Grinding dust must stay out of a small control box whose sloping panel is unscrewed for service. A seal is wanted between the panel and the frame below it.

Lengths run up the slope from the panel's lower edge, widths from its middle.
- Gap between frame and panel: 2 mm, fixed by four standoffs 4.2 across at ±23.5, at 7.3 and 102.
- Frame: 58 wide, from 1 to 108.8. Its opening is 52 wide, from 11.5 to 97.5, with corners of 8 radius, and must stay free for switches and wiring.
- The box's front wall leans 14 degrees from the panel's normal. Its inner face is at 1.0 beside the frame and at 1.4 at its top edge, just under the panel.
- The panel is thin aluminium with four M3 screws; do not bow it.
- 1,200 a year.

The standoffs fix the gap, so the seal only has to fill it. A soft closed-cell EPDM sponge does so without bowing a thin panel. At 3 mm thick it is squeezed by a third, to 2 mm, however hard the screws are driven.

It is die-cut in one piece, so there is no joint to leak. The outline is 58 mm wide and follows the frame, with the same 52 x 86 mm opening. That leaves strips of 3 mm at the sides and wider bands at the ends, where the standoffs pass.

The front edge starts at 2 mm, not at the frame's 1 mm. The leaning front wall comes in to 1.4 mm at its top edge, so the seal drops in without catching.

Holes of 4.5 mm slip over the standoffs and hold the gasket in place while the panel is off.

The part in CadQuery (millimetres):

```python
"""Panel gasket."""

import math
import cadquery as cq

DECK_W = 120
EDGE_Y = DECK_W / 2
BOX_W, BOX_BACK, BOX_T, BOX_SIDE_T = 62, 48, 1.5, 2
PANEL_SLOPE = 14
FRAME_T, FRAME_WEB, FRAME_OPENING, FRAME_R = 2, 3, (11.5, 97.5), 8  # welded in all round, under the panel
SEAL_T, SEAL_GAP, SEAL_FRONT, SEAL_HOLE = 3, 2, 2, 4.5  # sponge, squeezed by a third when the panel meets its standoffs
PANEL_SCREWS = [(a, s) for s in (7.3, 102) for a in (-23.5, 23.5)]
SHELL_W = BOX_W - 2 * BOX_SIDE_T


def up_slope(y, depth):
    """How far up the panel's slope the plane that far under it crosses y."""
    slope = math.radians(PANEL_SLOPE)
    return (y + EDGE_Y) / math.cos(slope) - depth * math.tan(slope)


FRAME_BACK = up_slope(BOX_BACK - BOX_T, SEAL_GAP + FRAME_T)


def panel_rim(front, hole, thickness):
    """A closed rim from wall to wall, with a hole at each of the panel's screws."""
    opening = (
        cq.Workplane("XY", origin=(0, sum(FRAME_OPENING) / 2, 0))
        .rect(SHELL_W - 2 * FRAME_WEB, FRAME_OPENING[1] - FRAME_OPENING[0])
        .extrude(thickness)
        .edges("|Z")
        .fillet(FRAME_R)
    )
    holes = cq.Workplane("XY").pushPoints(PANEL_SCREWS).circle(hole / 2).extrude(thickness)
    return (
        cq.Workplane("XY", origin=(0, (front + FRAME_BACK) / 2, 0))
        .rect(SHELL_W, FRAME_BACK - front)
        .extrude(thickness)
        .cut(opening)
        .cut(holes)
    )


result = panel_rim(SEAL_FRONT, SEAL_HOLE, SEAL_T)
```
